Carries a syringe piston up and down in a handheld pipette. 8,000 a year; 15 to 40 °C.

Datum: screw axis, and the underside of the drive nut's flange. Sizes in mm, carriage parked.

- Nut: 6 diameter, knurled, 6 long below its flange.
- M4 screw: ends at 6.8; reaches 52.5 further in when the carriage is raised.
- Piston: collar 7.5 × 2, enters sideways from the back; pushed at 62.3.
- Two jaws, 2.5 thick, front faces 0.65 before the axis. They swing on pins with 2 mm shanks at 43.5, ±4.7, and must stop with their inner edges 4 from the axis.
- Guide rods: two, 2.5 diameter, 14 apart, 6.5 before the axis.
- Magnet: 4 × 2, at 3.5, outer face 6.4 behind the axis.
- Upper stop: 6.1 behind the axis, meets the carriage at 0.4. Lower stops: round the rods, at 63.1.
- Load: 45 N both ways, 19 N mm of torque.

The screw runs 52.5 mm into the carriage, so its upper part is a hollow push rod with nut, screw and piston on one line. The channel is 4.6 mm wide and open to the back, so the mould forms it without a long core. It ends 0.5 mm beyond the screw's deepest reach.

I chose PBT-GF30 for stiffness and injection moulding for the shape. One slide makes the nut's seat, another the rod bores.

- **Guides:** two lugs span 14.6 mm on the rods. These take the screw's torque with 19 / 14 = 1.4 N each. One bore is round, 2.7 mm; the other is 0.3 mm longer crosswise, so a small error in rod spacing can't jam it.
- **Nut seat:** 5.94 mm for the knurl. The nut's flange pushes on its end while dispensing.
- **Anvil:** reaches 4.55 mm behind the axis, past the collar's edge, with a 0.8 mm lead-in. Its 8 mm width also stops the jaws.
- **Bed:** 15 mm wide and 1.8 mm thick, with a boss under each jaw pin.
- **Magnet ring:** 6.2 mm across, it also meets the upper stop.

The model, in build123d:

```python
"""Carriage. Nut at the top, a hollow push rod for the lead screw, and below it the bed of the jaws.
X runs down from the pipette's head, Y to the back, Z across. The screw axis is at Y 26, Z 0, the underside of the nut's flange at X 100.5."""

import math
from build123d import *

DEPTH = 43
WALL = 1.8
RIB_DRAFT = 0.6
SIDES = (1, -1)
AXIS_Y = 26
COLLAR_D = 7.5
ANVIL_X = 162.8
STROKE = 52.5
LEAD_D = 4
LEAD_END = 107.3
ROD_D = 2.5
ROD_Y = 19.5
ROD_Z = 7
NUT_X = 99.5
NUT_L = 7
NUT_D = 6
NUT_LIP = 1
MAGNET_X, MAGNET_Y, MAGNET_D, MAGNET_T, MAGNET_RING = 104, 30.4, 4, 2, 6.2
LUG_T, BED_X, BED_END, BED_Y, BED_W, LEAD_IN = 2.5, 129.5, 165.4, 25.3, 15, 0.8
LUGS = (148, ANVIL_X - LUG_T)
PIVOT_X = 144
PIVOT_Z = 4.7
PIN_D = 2
ARM_IN = 0.4
JAW_BITE = 0.7


def tan(degrees):
    return math.tan(math.radians(degrees))


def rib(x0, x1, z, width, tip, root, draft=RIB_DRAFT):
    """A block along Y that has its sizes at the tip and grows toward its root."""
    high = abs(root - tip)
    grow = high * tan(draft)
    wedge = Solid.make_wedge(x1 - x0, high, width, -grow, -grow, x1 - x0 + grow, width + grow)
    return Pos(x0, tip, z) * Rot(X=180 * (root < tip)) * Pos(0, 0, -width / 2) * wedge


def post(x, z, d, tip, root, draft=RIB_DRAFT):
    """The same, round; without draft, a plain cylinder."""
    high, plane = abs(root - tip), Plane((x, tip, z), z_dir=(0, root - tip, 0))
    return Solid.make_cone(d / 2, d / 2 + high * tan(draft), high, plane) if draft else Solid.make_cylinder(d / 2, high, plane)


def carriage_bores():
    """The nut's seat; the rods' bores, one round and one oval."""
    with BuildPart() as bores:
        with BuildSketch(Plane.YZ.offset(LUGS[0] - 1)):
            with Locations((ROD_Y, ROD_Z)):
                Circle(ROD_D / 2 + 0.1)
            with Locations((ROD_Y, -ROD_Z)):
                SlotCenterToCenter(0.3, ROD_D + 0.2, rotation=90)
        extrude(amount=ANVIL_X + 2 - LUGS[0])
    return Solid.make_cylinder(NUT_D / 2 - 0.03, NUT_L + 0.9, Plane((NUT_X, AXIS_Y, 0), z_dir=(1, 0, 0))), bores.part


top, bed, groove, anvil = NUT_X + NUT_LIP, BED_Y - WALL, LEAD_D / 2 + 0.3, AXIS_Y + COLLAR_D / 2 + LEAD_IN
jaw_stop = PIVOT_Z - ARM_IN - (ANVIL_X - PIVOT_X) * tan(JAW_BITE) - 0.05
with BuildPart() as carriage:
    with BuildSketch(Plane.YZ.offset(top)):
        with Locations((AXIS_Y, 0)):
            Circle(NUT_D / 2 + 1.3)
    extrude(amount=NUT_L + 0.7)
    add(post(MAGNET_X, 0, MAGNET_RING, MAGNET_Y + MAGNET_T, AXIS_Y + 2, 0))
    add([rib(top + 3, LUGS[1] + 1, 0, 7.5, AXIS_Y - 4, BED_Y), rib(top + 3, BED_X, 0, 7.5, AXIS_Y + 3, BED_Y)])  # push rod, open to the back
    add(rib(BED_X, BED_END, 0, BED_W, bed, BED_Y, 0))
    for x in LUGS:
        add([rib(x + 0.1, x + LUG_T - 0.1, s * (ROD_Z - 0.2), 5, ROD_Y - 2.4, BED_Y) for s in SIDES] + [rib(x + 0.1, x + LUG_T - 0.1, 0, 10, ROD_Y + 0.5, BED_Y)])
    add(rib(LUGS[1] + 0.1, ANVIL_X - 0.05, 0, 2 * jaw_stop, anvil, BED_Y))  # anvil for the piston head, and stop of the jaws
    chamfer(carriage.edges().filter_by(lambda e: abs(e.center().Y - anvil) < 0.01).sort_by(Axis.X)[-1], LEAD_IN)
    add([post(PIVOT_X, s * PIVOT_Z, 4.6, ROD_Y + 2, BED_Y - 1) for s in SIDES])
    add(rib(NUT_X + NUT_L + 0.8, LEAD_END + STROKE + 0.5, 0, 2 * groove, AXIS_Y - groove, AXIS_Y + 6), mode=Mode.SUBTRACT)
    with BuildSketch(Plane.YZ.offset(ANVIL_X - 0.02)):
        with Locations((AXIS_Y, 0)):
            Circle(COLLAR_D / 2 + 0.2)
    extrude(amount=5, mode=Mode.SUBTRACT)
    add(carriage_bores(), mode=Mode.SUBTRACT)
    add([post(PIVOT_X, s * PIVOT_Z, PIN_D - 0.02, ROD_Y, AXIS_Y, 0) for s in SIDES] + [post(MAGNET_X, 0, MAGNET_D + 0.15, MAGNET_Y, DEPTH, 0)], mode=Mode.SUBTRACT)

result = carriage.part
```
